Half the case of a busbar current transformer, 100,000 a year. In mm: x from centre, z from base, y from the joint.

Window, centre z 33: steps 40.5x11, 31x21, 16x31, circle 31.
Coil round it: bore 45.4, outside 59.2, to y 14.4, plus 1 of foam.
Terminal strips: x ±19.5, underside z 66.3, 9.6x1.6, to y 15; wires enter at z 69.7; ears 12 across, y 4 to 8; solder tags x ±23.6 to ±25.2, y to 2.5, down to z 58.1; screw tips y 11, down to z 62.1; torque 1.2 N m.
Covers: x ±8.5 to ±30.4, y to 14.4, underside z 76.7; pins 1.8 thick, x ±12.4, z 75.3, to y 16.1; snap beads x ±27.1, z 70.2, to y 15.1.
Thin M4 nut on a vertical screw: y 21.1, top z 68.6, pushed up with 625 N; the bar is pushed down equally.
Foot slots 13.6x2.2: x ±22, z 2.8.
Rail clip channels: x ±19.3 to ±23.6, z 0 to 3.6.
Seal wire: x ±28.5, z 65.9.
Indoors, -10 to 40 °C, 3 kV test.

Everything but the clamp screw's hole can be formed along the window's axis, so I mould the shell that way in glass-filled, flame-retardant nylon, with one side pin. Both halves are alike: one side of the seam has a tongue, the other a rebate, and a half turn pairs them. The tongue's root is 0.25 mm oversize for 1.2 mm, to melt in as an ultrasonic shear weld that also closes the tunnel.

General walls are 1.8 and the face is 2.2, but beside the coil the sides thin to 1.15 at the seam and about 0.85 near the face. The window is level for 4.5 mm at the face and then widens toward the seam, so the bar's 625 N goes into the face wall and not the weld. The nut sits between two ledges of a boss, each about 2 mm thick, and the boss's cheeks stop it turning. The throat in the ledges is 3 mm wide, less than an M4 screw, so the screw pins the nut in place. Grooves trap the terminals' ears, and the sides of the pockets stop the strips turning under the 1.2 N m.

CAD program (FreeCAD, mm):

```python
"""Case shell. Front and rear shell are alike. They are drawn as moulded, so each tongue's bite lies in the other's wall.

The seam lies on XY: the brief's z runs along Y here, and its y along Z. Names that end in _Y and _Z keep the brief's axes.
"""

import FreeCAD as App
import Part
from FreeCAD import Vector
from math import cos, radians, sin, tan

WIDTH, HEIGHT, DEPTH = 62, 78, 35
FACE = DEPTH / 2
CORNER_R, EDGE_R, BLEND_R = 1.8, 0.9, 0.4
DRAFT, SHOULDER_DRAFT, SHOULDER = 0.5, 2.5, 9
WALL, FACE_WALL, TUNNEL_D, RIB_W = 1.8, 2.2, 44.8, 1
TONGUE_T, TONGUE_H, REBATE_H, TONGUE_PLAY = 0.75, 1.7, 2, 0.05
WELD_H, WELD_BITE, WELD_BREAK = 1.2, 0.25, 13
ROOM = FACE - FACE_WALL
LEAN = ROOM * tan(radians(DRAFT))
AXIS_Z = 33
CABLE_D = 31
WINDOW_STEPS, STEP_CHAMFER = [(40.5, 11), (31, 21), (16, 31)], 1.5
BAR_SEAT = 4.5
OCTAGON_W, OCTAGON_H, OCTAGON_CUT = 52, 48, 14
GROOVE_W, GROOVE_DEEP = 1.2, 0.5
LINE_COUNT, LINE_PITCH, LINE_DEEP, LINE_END = 5, 8, 0.1, 7
FOOT_X, FOOT_Z, FOOT_W, FOOT_H = 22, 2.8, 13.6, 2.2
CHANNEL = [(19.3, -1), (21.8, -1), (21.8, 0.7), (23.6, 2.7), (23.6, 3.6), (19.3, 3.6)]
SKID_X = 13.5
SEAL_X, SEAL_Z, SEAL_D, SEAL_WEB = 28.5, 65.9, 2.3, 2
NOTCH_R, NOTCH_FLARE, NOTCH_BLEND = 1.4, 16, 1.5
THREAD_CLEAR = 4.4
OVER_BOSSES, BOSS_W, BOSS_Z, BOSS_NOSE_Z, BOSS_TOP, LEDGE = 47, 10.2, 63.6, 70.6, 76.4, 2
NUT_AF, NUT_H, NUT_SLOT = 7, 2, 2.5  # the slot takes the thickest nut, 2.2
CLAMP_Y = 21.1
FORK_MOUTH, BOSS_BLEND = 4.2, 1
FORK_THROAT = 3
NUT_PLAY = 0.15
PORT_X, PORT_Z = 19.5, 69.7
PORT_MOUTH, PORT_THROAT = (14, 9, 3), (10, 5, 1.2)
PLATE_Z = 67.9
PLATE_W = 9.6
TERMINAL_T = 1.6
EAR_OUT = 1.2
EAR_L = 4
EAR_Y = 6
TAG_ROOT = 2.8
TAG_W = 5
TAG_R = 1.3
TAG_DROP = 8.2
POCKET_W, POCKET_H, TIP_SLOT, SEAT_PLAY = 10.4, 10.3, 6.2, 0.25
TERMINAL_W = PLATE_W
TERMINAL_Z = PLATE_Z - TERMINAL_T
PANEL_X, WELL, WELL_FLARE = 7.4, 14.7, 0.5
SCOOP_Z, SCOOP_X, SCOOP_TOP = 69.2, 28.8, 72.4  # the scoop's crest lies behind the cover's lip
WELL_FLOOR, BARRIER_X, TROUGH_Z = 70, 25.7, 69.1
HINGE_X, HINGE_Z, HINGE_W, HINGE_H = 12.4, 75.3, 2, 2.4
COVER_T = 1.3
ENTRY_X, ENTRY_SECTIONS = 27.6, [(WELL, 3.2, 75.2), (WELL + 0.7, 3.1, 76.6), (FACE, 2.8, 77.2)]
BEAD_X = 27.1
BEAD_Z = 70.2
BEAD_D = 1.3
BEAD_TIP = 0.2
BEAD_H = 0.7
CORE_OD = 55.3
CUP_T = 0.65
RIM_PLAY = 0.3  # between the coil's core and the plastic cups round it
LAYER = 0.9
WRAP_T = 0.1
COIL_PLAY = 0.25
COIL_BUILD = CUP_T + LAYER + WRAP_T
COIL_R = CORE_OD / 2 + RIM_PLAY + COIL_BUILD
SHELF_X, SIDE_TOP = PORT_X - POCKET_W / 2 - FACE_WALL, SEAL_Z - NOTCH_R - FACE_WALL


def rectangle(x, y, width, height, radius=0.0):
    """Corners (x, y, radius) of a rectangle that stands on the point x, y."""
    return [(x + width / 2, y, radius), (x + width / 2, y + height, radius),
            (x - width / 2, y + height, radius), (x - width / 2, y, radius)]


def both_sides(half):
    """Add the mirror image to the right half of an outline."""
    return half + [(-x, y, r) for x, y, r in reversed(half)]


def grown(corners, amount, rounded=False):
    """Offset counterclockwise corners outward; sharp ones stay sharp unless rounded."""
    points = [Vector(x, y, 0) for x, y, r in corners]
    moved = []
    for i, (x, y, r) in enumerate(corners):
        a = (points[i] - points[i - 1]).normalize()
        b = (points[(i + 1) % len(points)] - points[i]).normalize()
        shift = amount / (1 + a.dot(b))
        if r or rounded:
            r = max(r + (amount if a.cross(b).z > 0 else -amount), 0)
        moved.append((x + (a.y + b.y) * shift, y - (a.x + b.x) * shift, r))
    return moved


def outline(corners, z=0.0):
    """A closed wire at height z."""
    points = [Vector(x, y, z) for x, y, r in corners]
    bends = []
    for i, (x, y, r) in enumerate(corners):
        p = points[i]
        back = (points[i - 1] - p).normalize()
        ahead = (points[(i + 1) % len(points)] - p).normalize()
        if r:
            half = back.getAngle(ahead) / 2
            middle = p + (back + ahead).normalize() * (r / sin(half) - r)
            bends.append((p + back * (r / tan(half)), middle, p + ahead * (r / tan(half))))
        else:
            bends.append((p, None, p))
    edges = []
    for i, (start, middle, end) in enumerate(bends):
        edges.append(Part.LineSegment(bends[i - 1][2], start).toShape())
        if middle is not None:
            edges.append(Part.Arc(start, middle, end).toShape())
    return Part.Wire(edges)


def prism(corners, z, height, taper=0.0):
    """A solid from height z on, which narrows by the taper."""
    base = outline(corners, z)
    if not taper:
        return Part.Face(base).extrude(Vector(0, 0, height))
    end = grown(corners, -abs(height) * tan(radians(taper)))
    return Part.makeLoft([base, outline(end, z + height)], True, True)


def with_mirrored(shape):
    return Part.makeCompound([shape, shape.mirror(Vector(0, 0, 0), Vector(1, 0, 0))])


def case_body(inset=0.0):
    """Half of the case as a solid, the seam on XY and the face up; with inset, the floor of its grooves."""
    if inset:
        corners = rectangle(0, inset, WIDTH - 2 * inset, HEIGHT - 2 * inset, CORNER_R - inset)
    else:
        # each seal notch is a vee with a round floor
        apex = NOTCH_R / sin(radians(NOTCH_FLARE))
        spread = (WIDTH / 2 - SEAL_X + apex) * tan(radians(NOTCH_FLARE))
        corners = both_sides([(WIDTH / 2, 0, CORNER_R), (WIDTH / 2, SEAL_Z - spread, NOTCH_BLEND),
                              (SEAL_X - apex, SEAL_Z, NOTCH_R), (WIDTH / 2, SEAL_Z + spread, NOTCH_BLEND),
                              (WIDTH / 2, HEIGHT, CORNER_R)])
    shoulder = grown(corners, -SHOULDER * tan(radians(DRAFT)))
    top = grown(shoulder, -(FACE - SHOULDER - inset) * tan(radians(SHOULDER_DRAFT)))
    body = Part.makeLoft([outline(corners), outline(shoulder, SHOULDER), outline(top, FACE - inset)], True, True)
    return body.makeFillet(EDGE_R - inset, [e for e in body.Edges if e.BoundBox.ZMin > FACE - inset - 0.01])


def window_outline():
    """The window's steps, without the cable's bore."""
    (w1, h1), (w2, h2), (w3, h3) = WINDOW_STEPS
    # the inner corners of the widest step are chamfered
    quarter = [(w1 / 2, h1 / 2), (w2 / 2 + STEP_CHAMFER, h1 / 2), (w2 / 2, h1 / 2 + STEP_CHAMFER),
               (w2 / 2, h2 / 2), (w3 / 2, h2 / 2), (w3 / 2, h3 / 2)]
    half = [(x, AXIS_Z - y, 0) for x, y in reversed(quarter)] + [(x, AXIS_Z + y, 0) for x, y in quarter]
    return both_sides(half)


def window_prism(z, height, grow=0.0, taper=0.0):
    steps = prism(grown(window_outline(), grow, True), z, height, taper)
    radius, centre = CABLE_D / 2 + grow, Vector(0, AXIS_Z, z)
    if taper:
        bore = Part.makeCone(radius, radius - height * tan(radians(taper)), height, centre)
    else:
        bore = Part.makeCylinder(radius, height, centre)
    # the bore shows only between the steps, so it is trimmed short of their flats
    trim = CABLE_D - 1
    bore = bore.common(Part.makeBox(trim, trim, height, Vector(-trim / 2, AXIS_Z - trim / 2, z)))
    return steps.fuse(bore).removeSplitter()


def window_relief():
    # The window widens toward the seam, so the bar lies on a level seat in each face wall, clear of the weld
    depth = FACE - BAR_SEAT
    return window_prism(0, depth, taper=-DRAFT).mirror(Vector(0, 0, depth / 2), Vector(0, 0, 1))


def shell_grooves():
    """Fine lines that run from the octagon round the corners, then the octagon and its two bands."""
    w, h = OCTAGON_W / 2, OCTAGON_H / 2
    octagon = both_sides([(w - OCTAGON_CUT, AXIS_Z - h, 0), (w, AXIS_Z - h + OCTAGON_CUT, 0),
                          (w, AXIS_Z + h - OCTAGON_CUT, 0), (w - OCTAGON_CUT, AXIS_Z + h, 0)])
    lines = []
    for i in range(LINE_COUNT):
        y = AXIS_Z + (i - (LINE_COUNT - 1) / 2) * LINE_PITCH
        lines.append(Part.makeBox(WIDTH, GROOVE_W, FACE, Vector(-WIDTH / 2, y - GROOVE_W / 2, LINE_END)))
    lines = Part.makeCompound(lines).cut(prism(octagon, LINE_END, FACE)).cut(case_body(LINE_DEEP))
    bands = prism(grown(octagon, GROOVE_W), SHOULDER, FACE)
    for y in (AXIS_Z - h - GROOVE_W, AXIS_Z + h):
        bands = bands.fuse(Part.makeBox(WIDTH, GROOVE_W, FACE, Vector(-WIDTH / 2, y, SHOULDER)))
    bands = bands.removeSplitter().cut(prism(octagon, SHOULDER, FACE)).cut(case_body(GROOVE_DEEP))
    return lines, bands


def room_outline():
    # Inside the outer wall, clear of foot slots, seal notches and wells
    side, foot_x, foot_z = WIDTH / 2 - WALL, FOOT_X - FOOT_W / 2 - WALL, FOOT_Z + FOOT_H / 2 + WALL
    seal_x, shelf_z = SEAL_X - NOTCH_R - WALL, TERMINAL_Z - WALL
    panel_x, floor_z = PANEL_X - WELL_FLARE - WALL, WELL_FLOOR - WALL
    half = [(foot_x, WALL), (foot_x, foot_z), (side, foot_z), (side, SIDE_TOP), (seal_x, SIDE_TOP),
            (seal_x, shelf_z), (SHELF_X, shelf_z), (SHELF_X, floor_z), (panel_x, floor_z),
            (panel_x, HEIGHT - WALL)]
    return both_sides([(x, y, WALL / 3) for x, y in half])


def coil_room():
    # Side walls and the tunnel's corners give way to the coil; those corners and two ribs centre it
    centre = Vector(0, AXIS_Z, 0)
    room = prism(room_outline(), 0, ROOM, DRAFT)
    room = room.makeFillet(BLEND_R, [e for e in room.Edges if e.BoundBox.ZMin > ROOM - 0.01])
    coil = Part.makeCone(COIL_R + COIL_PLAY, COIL_R + COIL_PLAY - LEAN, ROOM, centre)
    coil = coil.makeFillet(BLEND_R, [e for e in coil.Edges if e.BoundBox.ZMin > ROOM - 0.01])
    room = room.fuse(coil.rotated(centre, Vector(0, 0, 1), 90)).removeSplitter()
    # the tunnel lies where the widened window and the round opening overlap
    around = []
    for opening in (window_prism(0, ROOM, WALL, -DRAFT),
                    Part.makeCone(TUNNEL_D / 2, TUNNEL_D / 2 + LEAN, ROOM, centre)):
        block = Part.makeBox(WIDTH, HEIGHT, ROOM, Vector(-WIDTH / 2, 0, 0)).cut(opening)
        rim = [e for e in block.Edges if e.BoundBox.ZMin > ROOM - 0.01
               and e.CenterOfMass.distanceToPoint(Vector(0, AXIS_Z, ROOM)) < TUNNEL_D / 2 + 1]
        around.append(block.makeFillet(BLEND_R, rim))
    room = room.common(around[0].fuse(around[1]).removeSplitter()).removeSplitter()
    rib = prism(rectangle(0, AXIS_Z - TUNNEL_D / 2, RIB_W, TUNNEL_D), 2 * REBATE_H, ROOM, -DRAFT)
    rib = rib.makeChamfer(WALL, [e for e in rib.Edges
                                 if e.BoundBox.ZMax < 2 * REBATE_H + 0.01 and e.Length < 2 * RIB_W])
    return room.cut(rib)


def terminal_wells():
    rest_x, rest_z = PORT_X + POCKET_W / 2, HEIGHT - COVER_T - LEAN
    # the cover's well: a barrier that it rests on, a trough for its catches, a finger scoop under its lip
    sections = []
    for depth, flare in ((0, WELL_FLARE), (WELL, 0)):
        points = [(PANEL_X - flare, WELL_FLOOR), (rest_x, WELL_FLOOR), (rest_x, rest_z), (BARRIER_X, rest_z),
                  (BARRIER_X, TROUGH_Z), (SCOOP_X, TROUGH_Z), (SCOOP_X, SCOOP_TOP - flare),
                  (WIDTH / 2, SCOOP_Z - flare), (WIDTH / 2 + WALL + flare, SCOOP_Z - flare),
                  (WIDTH / 2 + WALL + flare, HEIGHT + WALL + flare), (PANEL_X - flare, HEIGHT + WALL + flare)]
        corners = [(x, y, 0) for x, y in points]
        if depth:
            corners = grown(corners, -LEAN)
        sections.append(outline(corners, depth))
    wells = Part.makeLoft(sections, True, True)
    # notch in the rim, with a ramp that leads the cover's snap bead in
    entry = Part.makeLoft([outline(rectangle(ENTRY_X, floor, width, 2 * (HEIGHT - floor)), depth)
                           for depth, width, floor in ENTRY_SECTIONS], True, True)
    wells = wells.fuse(entry)
    # the bead's recess; terminal pocket with a slot for the screws, grooves for the ears, way for the tag
    wells = wells.fuse(Part.makeCone(BEAD_D / 2, BEAD_TIP / 2, BEAD_H, Vector(BEAD_X, BEAD_Z, WELL)))
    seat_z = TERMINAL_Z - LEAN
    slot, slot_z, pocket = TIP_SLOT / 2, seat_z - 3 * WALL / 2, POCKET_W / 2
    # the corners beside the slot are all but sharp at the seam and grow rounder with the draft
    corners = [(-slot, seat_z, 0.01), (-slot, slot_z, 0), (slot, slot_z, 0), (slot, seat_z, 0.01),
               (pocket, seat_z, 0), (pocket, seat_z + POCKET_H, 0), (-pocket, seat_z + POCKET_H, 0),
               (-pocket, seat_z, 0)]
    wells = wells.fuse(prism([(PORT_X + x, y, r) for x, y, r in corners], 0, ROOM, DRAFT))
    reach = TERMINAL_W / 2 + EAR_OUT + SEAT_PLAY
    for side in (-1, 1):
        ear = rectangle(PORT_X + side * (reach - EAR_OUT), seat_z, 2 * EAR_OUT, TERMINAL_T + 2 * SEAT_PLAY)
        wells = wells.fuse(prism(ear, 0, EAR_Y + EAR_L / 2 + SEAT_PLAY, DRAFT))
    wells = wells.fuse(Part.makeBox(TAG_ROOT + TAG_R + TERMINAL_T + SEAT_PLAY, TAG_DROP, TAG_W / 2 + SEAT_PLAY,
                                    Vector(PORT_X, PLATE_Z - TAG_DROP, 0)))
    return with_mirrored(wells)


def face_openings():
    # wire funnel
    funnel = Part.makeLoft([outline(rectangle(PORT_X, PORT_Z - h / 2, w, h, r), depth)
                            for depth, (w, h, r) in ((ROOM, PORT_THROAT), (FACE, PORT_MOUTH))], True, True)
    # window for the cover's pin
    pin = Part.makeBox(HINGE_W, HINGE_H, FACE - WELL, Vector(HINGE_X - HINGE_W / 2, HINGE_Z - HINGE_W / 2, WELL))
    # seal eye
    eye = Part.makeCylinder(SEAL_D / 2, SEAL_WEB, Vector(SEAL_X, SEAL_Z, 0))
    # foot slot and clip channel
    foot = prism(rectangle(FOOT_X, FOOT_Z - FOOT_H / 2, FOOT_W, FOOT_H), FACE, WALL - FACE, DRAFT)
    channel = prism([(x, y, 0) for x, y in CHANNEL], 0, FACE, -DRAFT)
    return with_mirrored(funnel.fuse([pin, eye, foot, channel]))


def seam_prism(side, z, height, grow=0.0, short=0.0):
    # One side of the room with half of each wall, except beside the coil and at the terminal
    x = side * WIDTH / 2
    seam = prism(grown(room_outline(), TONGUE_T + grow), z, height)
    seam = seam.cut(window_prism(z, height, WALL - TONGUE_T - grow))
    seam = seam.common(prism(rectangle(x, AXIS_Z - HEIGHT, WIDTH - 2 * short, 2 * HEIGHT), z, height))
    gap = WELD_BREAK + 2 * short
    seam = seam.cut(prism(rectangle(x, AXIS_Z - gap / 2, 3 * WALL, gap), z, height))
    return seam.cut(prism(rectangle(x, SIDE_TOP - WALL - short, WIDTH - 2 * (SHELF_X - WALL / 2 - short), HEIGHT),
                          z, height))


def seam_rebate():
    return seam_prism(-1, 0, REBATE_H)


def seam_tongue(bite):
    # A shear joint: the tip leads into the other shell's rebate, the root is thicker by the bite and melts in
    mouth = min(coil_room().Faces, key=lambda f: f.CenterOfMass.z).extrude(Vector(0, 0, -TONGUE_H))
    tip, root = [seam_prism(1, -height, height, grow, TONGUE_PLAY).cut(mouth)
                 for height, grow in ((TONGUE_H, -TONGUE_PLAY), (WELD_H, bite))]
    return tip.fuse(root).removeSplitter()


def shell_outside():
    """The shell before it is hollowed."""
    nose = OVER_BOSSES / 2
    shell = case_body()
    # webs across the seal notches
    web = prism(rectangle(0, SEAL_Z - 3 * NOTCH_R, WIDTH, 6 * NOTCH_R), 0, SEAL_WEB, DRAFT)
    shell = shell.fuse(web).removeSplitter()
    # window
    shell = shell.cut(window_prism(0, FACE)).removeSplitter()
    rim = [e for e in shell.Edges if e.BoundBox.ZMin > FACE - 0.01
           and abs(e.CenterOfMass.x) < 21 and abs(e.CenterOfMass.y - AXIS_Z) < 16]
    shell = shell.makeFillet(BLEND_R, rim)
    # clamp boss
    boss = prism(rectangle(0, BOSS_Z, BOSS_W, BOSS_TOP - BOSS_Z), FACE, nose - FACE, DRAFT)
    shell = shell.fuse(boss).removeSplitter()
    foot = [e for e in shell.Edges if e.BoundBox.ZMin > FACE - 0.01 and e.BoundBox.ZMax < FACE + 0.01
            and abs(e.CenterOfMass.x) < BOSS_W / 2 + 0.1
            and BOSS_Z - 0.1 < e.CenterOfMass.y < BOSS_TOP - 0.1]
    shell = shell.makeFillet(BOSS_BLEND, foot)
    # its two sloping cheeks, and two forked ledges with the nut's slot between them
    slope = Part.makePolygon([Vector(-BOSS_W, BOSS_TOP, FACE), Vector(-BOSS_W, BOSS_TOP, nose),
                              Vector(-BOSS_W, BOSS_NOSE_Z, nose), Vector(-BOSS_W, BOSS_TOP, FACE)])
    shell = shell.cut(Part.Face(slope).extrude(Vector(2 * BOSS_W, 0, 0)))
    nut_w = NUT_AF + NUT_PLAY
    shell = shell.cut(prism(rectangle(0, BOSS_NOSE_Z, nut_w, BOSS_W), FACE, nose - FACE, -DRAFT))
    # the forks' throats are narrower than the screw, which so pins the nut in its slot
    shell = shell.cut(Part.makeCylinder(THREAD_CLEAR / 2, HEIGHT, Vector(0, 0, CLAMP_Y), Vector(0, 1, 0)))
    shell = shell.cut(Part.makeBox(FORK_THROAT, HEIGHT, nose - CLAMP_Y, Vector(-FORK_THROAT / 2, 0, CLAMP_Y)))
    r = FORK_MOUTH / 2
    fork = Part.makePolygon([Vector(r, 0, nose), Vector(0, 0, nose + r), Vector(-r, 0, nose),
                             Vector(0, 0, nose - r), Vector(r, 0, nose)])
    shell = shell.cut(Part.Face(fork).extrude(Vector(0, HEIGHT, 0)))
    shell = shell.cut(Part.makeBox(nut_w, NUT_H, nose - CLAMP_Y, Vector(-nut_w / 2, BOSS_Z + LEDGE, CLAMP_Y)))
    # seat for a nut ISO 4035 M4
    flat, y = nut_w / 2, BOSS_NOSE_Z - LEDGE
    low = CLAMP_Y - flat * tan(radians(30))
    seat = Part.makePolygon([Vector(0, y, CLAMP_Y - flat / cos(radians(30))), Vector(flat, y, low),
                             Vector(flat, y, CLAMP_Y + NUT_AF), Vector(-flat, y, CLAMP_Y + NUT_AF),
                             Vector(-flat, y, low), Vector(0, y, CLAMP_Y - flat / cos(radians(30)))])
    shell = shell.cut(Part.Face(seat).extrude(Vector(0, -NUT_SLOT, 0))).removeSplitter()
    # skids that level the drafted base
    for x in (-SKID_X, SKID_X):
        shell = shell.fuse(prism(rectangle(x, 0, RIB_W, WALL), SHOULDER, FACE - SHOULDER, DRAFT))
    shell = shell.removeSplitter()
    for grooves in shell_grooves():
        shell = shell.cut(grooves)
    return shell.cut(face_openings()).removeSplitter()


shell = shell_outside()
for hollow in (coil_room(), window_relief(), terminal_wells(), seam_rebate()):
    shell = shell.cut(hollow)
shell = shell.fuse(seam_tongue(WELD_BITE)).removeSplitter()

result = shell
Part.show(result)
```
